Floating sensor nodes nose up to the four sides of a robot, just under the surface. Each side needs a landing that centres the node. Twenty are needed a year.

Datum: the craft's centre, and the underside of its lower deck plate.
- The node's nose is a blunt wedge, 70 wide and 12 deep, with a 20 mm tip radius. Its tip comes to rest at radius 339.
- The landing hangs under the plate, which is 8 thick and has a round rim of radius 325.
- One M6 bolt holds it, at radius 312 on the side's midline, through a 6.6 hole in the plate. The bolt ends 21 below the plate, and its nut is 9.1 high.
- The node pushes with 50 N, level, from any side. The landing must not swing round its bolt.
- Salt and pool water; it should not scratch the nodes.

A single bolt holds the block down but can't stop it from turning, so the shape has to. Outside the plate, a lip rises 8 mm along the rim at a radius of 325.3. With 0.3 mm of play here, as much between block and bolt and again between bolt and plate, and about 40 mm of reach to each side, it stops the block after 1.3 degrees at most.

A sideways push of 50 N acts some 33 mm outside the bolt: 1.7 N m, or about 43 N at the lip's end, which is little for this section.

The notch's flanks follow the nose's wedge, 12 mm over a half width of 35, with a 20 mm radius at the bottom. Its rounded tips leave it about 10 mm deep. Under the plate the block is 10 mm thick, which leaves the nut its full thread. Acetal is smooth, tough and doesn't corrode. The block is routed from plate, with 4 mm radii on its outer corners.

The part in CadQuery (millimetres):

```python
"""Gap block. The forked lug of a dock; its shoulder lies against the rim of the lower deck.

The origin is on the craft's axis, level with the block's underside; the plate's underside is at z = 10.
"""

import cadquery as cq

CLEAR = {3: 3.4, 4: 4.5, 5: 5.5, 6: 6.6}
PLATE_T = 8
RING_R = 325
BOLT_CIRCLE_R = 312
ROOT_BOLT = (BOLT_CIRCLE_R, 0)
GAP_BLOCK_T = 10
GAP_BLOCK = [(290, 44), (322, 44), (350, 35), (338, 0)]  # half of its forked outline

GAP_SHOULDER_R = RING_R + 0.3

block = (
    cq.Workplane("XY")
    .polyline([(u, -v) for u, v in GAP_BLOCK[:-1]] + GAP_BLOCK[::-1])
    .close()
    .extrude(GAP_BLOCK_T + PLATE_T)
)
block = block.edges("|Z").filter(lambda e: abs(e.Center().y) > 1).fillet(4)
block = block.edges("|Z").filter(lambda e: abs(e.Center().y) < 1).fillet(20)

ledge = cq.Workplane("XY", origin=(0, 0, GAP_BLOCK_T))
block = block.cut(ledge.circle(GAP_SHOULDER_R).extrude(PLATE_T))
block = block.copyWorkplane(ledge).pushPoints([ROOT_BOLT]).hole(CLEAR[6])

result = block
```
